- Carries a slide's upright reducer and moves it across the carriage to set the play between pinion and rack.
- Datum: the reducer's axis; x toward the rack, y along the slide.
- Below: a groove in the carriage, 140.2 mm wide and 3 deep, running along x. Four M10 threads in it at (±76, ±48) clamp this part, with 20 mm washers.
- Travel from that place: 2 mm toward the rack, 6.5 away.
- Above: the reducer's foot, 115 mm square, 13 thick, 20 mm above the groove's floor. Pilot 110 × 10 mm, four M8 × 25 on a 130 mm circle at 45°.
- Two set screws push on the edge away from the rack. Their holders stand at x = −102.
- Peak tooth force: 5.7 kN along y, 2.2 kN along −x and, from the helical teeth, 2.0 kN up or down the axis, at 180 Nm.
- 150 a year, dry hall.

The tooth force runs mostly along y and reverses with the drive, so a groove with play can't take it directly. The four clamping screws hold it by friction: tightened to 25 kN each, at a friction of 0.12, they grip with 12 kN against 6.1 kN in the plane of the plate. The groove guides the plate while the mesh is set. The plate is 140 mm long, with 0.2 mm of play in the groove, and 20 mm thick to put the foot at its height. I mill it from S235 and cut the sliding face, the guiding edges and the 110 mm bore in one set-up. The plate is then laid on its sliding face and the upper face, on which the foot stands, is milled parallel to it within 0.02 mm, so that the pinion stands square to its travel.

Four slots, 11 mm wide with 8.5 mm between end centres, allow the whole travel. They are shifted 2.25 mm toward the rack because most of the movement is away from it. Slid right back, the washers still clear the foot by 2 mm.

The plate is 190 mm wide. Its pushed edge then stops 0.5 mm before the set screws' holders. The M8 threads for the foot are cut straight into it, with 12 mm of engagement.

CAD program (build123d, mm):

```python
"""Adjusting plate."""

import math
from build123d import *

CLEAR = {3: 3.4, 5: 5.5, 6: 6.6, 8: 9, 10: 11, 12: 13.5}
BREAK = 0.5  # edge break and lead-in
ADJ_W, ADJ_L, ADJ_T, ADJ_SCREWS = 190, 140, 20, (152, 96)
ADJ_IN, ADJ_BACK = 2, 6.5  # slid right back, the pinion is out of mesh
FOOT_PCD = 130
PILOT_D = 110
SLOT_L, SLOT_SHIFT = ADJ_IN + ADJ_BACK, (ADJ_BACK - ADJ_IN) / 2


def row(pitch, count):
    """Evenly spaced places about zero."""
    return [(k - (count - 1) / 2) * pitch for k in range(count)]


def circle(diameter, count, start=0):
    """Evenly spaced places on a pitch circle."""
    return [polar(diameter / 2, start + 360 * k / count) for k in range(count)]


def polar(radius, angle):
    return radius * math.cos(math.radians(angle)), radius * math.sin(math.radians(angle))


ADJ_SLOTS = [(x, y) for x in row(ADJ_SCREWS[0], 2) for y in row(ADJ_SCREWS[1], 2)]
FOOT_HOLES = circle(FOOT_PCD, 4, 45)
UP = (Align.CENTER, Align.CENTER, Align.MIN)

with BuildPart() as plate:
    Box(ADJ_W, ADJ_L, ADJ_T, align=UP)
    Hole(PILOT_D / 2)
    chamfer(plate.edges().group_by(Axis.Z)[0] + plate.edges().group_by(Axis.Z)[-1], BREAK)
    with BuildSketch():
        with Locations(*ADJ_SLOTS), Locations((SLOT_SHIFT, 0)):
            SlotCenterToCenter(SLOT_L, CLEAR[10])
    extrude(amount=ADJ_T, mode=Mode.SUBTRACT)
    with Locations(*FOOT_HOLES):
        Hole(8 / 2)

result = plate.part
```
